- A charging contact under the nose of a robot vacuum cleaner. A sprung contact of the dock presses on it from below.
- Datum: the flat plastic face that backs it, 12.8 mm above the floor. The pad is glued to this face, and nothing else keeps it from dropping out.
- The dock's contact needs a flat target of at least 15 mm square, 12 to 13 mm above the floor.
- The cover's window round it is 23.6 mm square, and the cover's underside is 0.8 mm below the datum.
- The plastic has two slots on opposite sides, each 5.6 mm wide, from 9.0 to 10.2 mm off the middle.
- A wire is soldered on inside the robot, above the chassis floor, which is 6.2 mm above the datum.
- 24 V and under 1 A. It is wiped at each docking, on damp and dusty floors.
- Two per robot, 100,000 a year.

The contact face must stay bright and the tail must take solder. Nickel-plated brass does both, and at 100,000 a year it is blanked from strip and bent.

The plate is 18 mm square, 3 mm more than the dock needs. At 0.4 mm thick it ends 12.4 mm above the floor. That is within the dock's range and still 0.4 mm inside the cover's underside, so the cover rather than the pad scrapes over a sill.

Two legs, 5 mm wide, bend up through the slots and keep the pad from turning. They rise 12 mm, well above the chassis floor. Each has a 1.6 mm eye centred at 10 mm, its edge 3 mm clear of the plastic, so the soldering iron stays off it. With a leg on both sides the pad fits either way round, and the wire can use whichever eye is nearer.

CAD program (CadQuery, mm):

```python
"""Charging pad. Origin on its upper face."""

import cadquery as cq

PAD_SIZE = 18.0
PAD_T = 0.4
PAD_LEG = (5.0, 12.0)
PAD_CORNER, PAD_EYE = 1.5, (1.6, 2.0)  # the solder eye, and its distance from the leg's end

half, t, (wide, high) = PAD_SIZE / 2, PAD_T, PAD_LEG

leg = (
    cq.Workplane("YZ")
    .moveTo(half - 1, -t)
    .lineTo(half, -t)
    .tangentArcPoint((half + 2 * t, t), relative=False)
    .lineTo(half + 2 * t, high)
    .lineTo(half + t, high)
    .lineTo(half + t, t)
    .tangentArcPoint((half, 0), relative=False)
    .lineTo(half - 1, 0)
    .close()
    .extrude(wide / 2, both=True)
)

# solder eyes
eyes = (
    cq.Workplane("XZ")
    .center(0, high - PAD_EYE[1])
    .circle(PAD_EYE[0] / 2)
    .extrude(half + 2, both=True)
)

plate = (
    cq.Workplane("XY")
    .box(PAD_SIZE, PAD_SIZE, t, centered=(True, True, False))
    .translate((0, 0, -t))
    .edges("|Z")
    .fillet(PAD_CORNER)
    .union(leg)
    .union(leg.mirror("XZ"))
    .cut(eyes)
)

result = plate
```
